To keep a toothed belt from walking off its pulley, a ring is needed at each end of the teeth. It fits on a shoulder of 102.08 mm diameter and 2.5 mm length, measured from the tooth ends, whose outer 1 mm will be rolled over to hold it; the teeth reach 110.7 mm across and the belt's back stands about 2.5 mm above them. The belt may lean on the ring with some 200 N while running at up to 6,000 rpm in a damp hall, and 4,000 rings go into a year's production.

Turning from S235 tube needs no press tool and gives the bore its fit, so each ring is turned in two set-ups and painted.

The bore is 102 mm, 0.08 mm tight on the shoulder, which centres the ring before the edge is rolled over. With a thickness of 1.5 mm it leaves exactly the 1 mm of shoulder needed for that.

The inner part is flat and lies against the tooth ends. From 0.6 mm above the tips the ring flares away from the belt by 1 mm up to its 121 mm outside diameter. A belt that drifts meets a slope there, not an edge. The outside stands 5.15 mm above the tips, about twice the height of the belt's back. Over the flare the ring is 2.5 mm deep, level with the end of the shoulder.

At 6,000 rpm the outside runs at 38 m/s, and the hoop stress is 7,850 × 38² = 11 MPa, which is negligible.

CAD program (FreeCAD, mm):

```python
"""Pulley rim."""

import FreeCAD as App
import Part
from FreeCAD import Vector

PULLEY_D = 110.7
RIM_D = 121
RIM_SEAT = 102
RIM_T = 1.5
RIM_FLARE = 1


def half_section(points):
    """The section (radius, z) of a round piece."""
    corners = [Vector(r, 0, z) for r, z in points]
    return Part.Face(Part.makePolygon(corners + corners[:1]))


RIM_KNEE = PULLEY_D / 2 + 0.6
RIM_SECTION = [(RIM_SEAT / 2, 0), (RIM_KNEE, 0), (RIM_D / 2, RIM_FLARE), (RIM_D / 2, RIM_FLARE + RIM_T), (RIM_KNEE, RIM_T), (RIM_SEAT / 2, RIM_T)]

rim = half_section(RIM_SECTION).revolve(Vector(0, 0, 0), Vector(0, 0, 1), 360)

result = rim
Part.show(result)
```
